The column guides the feed slide of a grinding spindle; wafers must come out within 3 µm. Datum: spindle axis, y rearward, bed top z 0.
- Bed: six M16 threads, x ±182, y 290/395/500; 6 mm locating lip at x −205 or +205, by station.
- Two rails, 28 × 440, on plane y 270 at x ±115, z 329–769; M8 every 80.
- Screw at y 265, its housing on z 790: M10 at x ±30, y 330/375.
- Nut bracket, 96 wide, reaches back to y 300; its stop bolts (x 37, y 287) halt at z 437 and 656 with up to 6.1 kN.
- Limit switches M8 × 1 behind it, x 0, z 464 and 629.
- Scale on x 160: M4 at y 289, z 456.5/691.5.
- Grinding pushes 300 N upward, up to 100 mm off the spindle axis.
- Dry, 20–25 °C. 120 a year.

Stiffness sizes this part. The grinding force acts at most 370 mm ahead of the rails, and 300 N × 0.37 m is only 111 N m, but any tilt shows on the wafer.

So the column is a box, 310 mm wide, with 24 mm walls and a rib at half height. It is sand cast in grey iron, which damps well, then stress relieved and milled; 120 a year pay for the pattern. Two windows in the rear wall let the cores out.

A trough between the rails, 110 mm wide, takes the nut bracket with 7 mm free at each side. It lets the screw run only 5 mm from the rail plane. Two lugs in it meet the stop bolts: 6100 N / (35 × 30 mm) = 6 MPa in shear. The bolts press 23 mm in front of the trough's floor, which adds bending: 6100 N × 23 mm / (35 × 30² / 6 mm³) = 27 MPa, even without the lugs' hold on the trough's side. Grey iron bears that easily.

Raised pads keep the milled areas small, and 4 mm lips line up the rails. The foot is 410 mm wide, with gussets between its bolts. Both its sides are milled, because the bed's lip changes sides.

The model, in CadQuery:

```python
"""Column. The origin is on the spindle's axis at floor level: the bed's top, z 0 in the brief, is z 700 here."""

import cadquery as cq

BOTH = (-1, 1)


def span(size, middle=0):
    return middle - size / 2, middle + size / 2


PITCH = {4: 0.7, 8: 1.25, 10: 1.5}
CLEAR = {16: 17.5}
COUNTERBORE = {16: 26}
PAD_H = 6
CAST_R = 12
SPOT = 3
SENSOR_M = 8
SENSOR_GAP = 1.5
SENSOR_SPOT = 18
RAIL_W, RAIL_PITCH = 28, 80
BUFFER_OUT = 25
LIMIT_LEAD = 2
WORK_Z = 885  # face of the chucks, which hold the wafers
PLINTH_Z = (70, 170)
PAD_T = 20
BED_Z = (PLINTH_Z[1] + PAD_T, 700)
FEED, OVERTRAVEL = (-108, 16), 8  # 120 between the limit switches; below the chuck's face lie 5 of wheel wear, 1 of truing, and 2 to the stop, which keeps the wheel's ring off the chuck
WHEEL_Z = WORK_Z - FEED[0] - OVERTRAVEL
COLUMN_W, COLUMN_Y, COLUMN_TOP, COLUMN_WALL = 310, (270, 530), 1490, 24
COLUMN_FOOT, COLUMN_FOOT_Y, COLUMN_FOOT_T, TROUGH = 410, (245, 538), 40, (110, 40)
COLUMN_BOLT_M, COLUMN_BOLT_GRIP = 16, 35
FEED_RAIL_X, FEED_RAIL_L, FEED_RUNNER_Z = 115, 440, (WHEEL_Z + 215, WHEEL_Z + 405)
FEED_RAIL_Z = (sum(FEED_RUNNER_Z) + sum(FEED)) / 2
RAIL_PAD_X, RAIL_LIP = (90, 150), 4  # the rails bear against lips
FEED_SCREW_Y, FEED_NUT_Z = 265, WHEEL_Z + 330
NUT_BOSS_Z = (FEED_NUT_Z - 45, FEED_NUT_Z)
FEED_LIMITS = [z + travel - s * LIMIT_LEAD for s, z, travel in zip(BOTH, NUT_BOSS_Z, FEED)]  # they sense the nut's bracket
FEED_STOPS = [z + s * BUFFER_OUT + travel for s, z, travel in zip(BOTH, NUT_BOSS_Z, FEED)]  # beside the nut; they meet lugs in the column's trough
STOP_LUG_X, STOP_LUG_H = 20, 30
FEED_HOUSING = 90  # square
SCALE_X, SCALE_Y, SCALE_L, READER_Z = 160, (275, 303), 258, WHEEL_Z + 335
SCALE_Z = READER_Z + sum(FEED) / 2


def block(xs, ys, zs):
    """A box between coordinates."""
    low = (min(xs), min(ys), min(zs))
    size = [abs(b - a) for a, b in (xs, ys, zs)]
    return cq.Workplane("XY", origin=low).box(*size, centered=False)


def core_size(d, pitch):
    return round(d - pitch + 0.01, 1)


def tapped(m, length, grip):
    """Core, thread, thread depth and full depth; blind holes are drilled two pitches deeper."""
    depth = length - grip + 2 * PITCH[m]
    return core_size(m, PITCH[m]), m, depth, depth + 2 * PITCH[m]


foot, top, (rails, back) = BED_Z[1] + COLUMN_FOOT_T + SPOT, COLUMN_TOP - PAD_H, COLUMN_Y
side, front, floor = COLUMN_W / 2, rails + PAD_H, rails + TROUGH[1]
room = [
    (side - COLUMN_WALL, back - COLUMN_WALL),
    (side - COLUMN_WALL, front + COLUMN_WALL),
    (TROUGH[0] / 2 + COLUMN_WALL, front + COLUMN_WALL),
    (TROUGH[0] / 2 + COLUMN_WALL, floor + COLUMN_WALL),
]

column = (
    block(span(COLUMN_W), (front, back), (foot, top)).edges("|Z").fillet(5)
    .cut(block(span(TROUGH[0]), (0, floor), (foot, top)).edges("|Z").fillet(CAST_R))
    .union(block(span(COLUMN_FOOT), COLUMN_FOOT_Y, (BED_Z[1], foot)))
)
column = column.edges(
    cq.selectors.BoxSelector((-side - 1, front - 1, foot - 1), (side + 1, back + 1, foot + 1), boundingbox=True)
).fillet(PAD_H)

for s in BOTH:
    for y in span(105, 395):  # gussets between the bolts
        gusset = (
            cq.Workplane("XZ", origin=(0, y, 0))
            .polyline([(s * side, foot), (s * (COLUMN_FOOT / 2 - 6), foot), (s * side, foot + 240)])
            .close()
            .extrude(10, both=True)
        )
        column = column.union(gusset)
    rail_zs = span(FEED_RAIL_L + 10, FEED_RAIL_Z)
    column = column.union(block([s * x for x in RAIL_PAD_X], (rails, front), rail_zs))
    column = column.union(
        block((s * RAIL_PAD_X[0], s * (FEED_RAIL_X - RAIL_W / 2)), (rails - RAIL_LIP, front), rail_zs)
    )

for s, z in zip(BOTH, FEED_STOPS):
    column = column.union(block((STOP_LUG_X, TROUGH[0] / 2), (front, floor), (z, z + s * STOP_LUG_H)))

column = column.union(block((side - 5, SCALE_X), (front, SCALE_Y[1] + 4), span(SCALE_L + 10, SCALE_Z)))
column = column.union(
    block(span(FEED_HOUSING + 10), (floor, floor + 90), (top, COLUMN_TOP)).edges("|Z").fillet(5)
)

for zs in ((BED_Z[0], 1090), (1110, top - 28)):  # two rooms with a rib between
    hollow = (
        cq.Workplane("XY", origin=(0, 0, zs[0]))
        .polyline(room + [(-x, y) for x, y in reversed(room)])
        .close()
        .extrude(zs[1] - zs[0])
        .edges("|Z").fillet(CAST_R)
        .faces("|Z").edges().fillet(CAST_R - 2)
    )
    window = (
        block(span(160), (back - COLUMN_WALL - 1, back), span(220, zs[1] - 170))
        .edges("|Y").fillet(40)
    )
    column = column.cut(hollow).cut(window)

# for cables
column = column.cut(cq.Workplane("XY", origin=(0, back - 110, 1090)).circle(50).extrude(20))
# for the sling
column = column.cut(
    cq.Workplane("YZ", origin=(0, back - 110, COLUMN_TOP - 110)).circle(30).extrude(side, both=True)
)

# column bolts
column = (
    column.copyWorkplane(cq.Workplane("XY", origin=(0, 395, foot)))
    .rarray(364, 105, 2, 3)
    .cboreHole(CLEAR[COLUMN_BOLT_M], COUNTERBORE[COLUMN_BOLT_M], COLUMN_FOOT_T + SPOT - COLUMN_BOLT_GRIP)
)

# feed rails
column = (
    column.copyWorkplane(cq.Workplane("XZ", origin=(0, rails, FEED_RAIL_Z)))
    .rarray(2 * FEED_RAIL_X, RAIL_PITCH, 2, 6)
    .cboreHole(*tapped(8, 30, 14))
)

# scale
column = (
    column.copyWorkplane(cq.Workplane("YZ", origin=(SCALE_X, sum(SCALE_Y) / 2, SCALE_Z)))
    .pushPoints([(0, z) for z in span(235)])
    .cboreHole(*tapped(4, 20, 13))
)

# foot of the feed drive
column = (
    column.copyWorkplane(cq.Workplane("XY", origin=(0, FEED_SCREW_Y + (65 + 110) / 2, COLUMN_TOP)))
    .rarray(60, 45, 2, 2)
    .cboreHole(*tapped(10, 40, 25))
)

# limit switches
column = (
    column.copyWorkplane(cq.Workplane("XZ", origin=(0, floor, 0)))
    .pushPoints([(0, z) for z in FEED_LIMITS])
    .cboreHole(SENSOR_M, SENSOR_SPOT, 2, COLUMN_WALL)
)

result = column
```
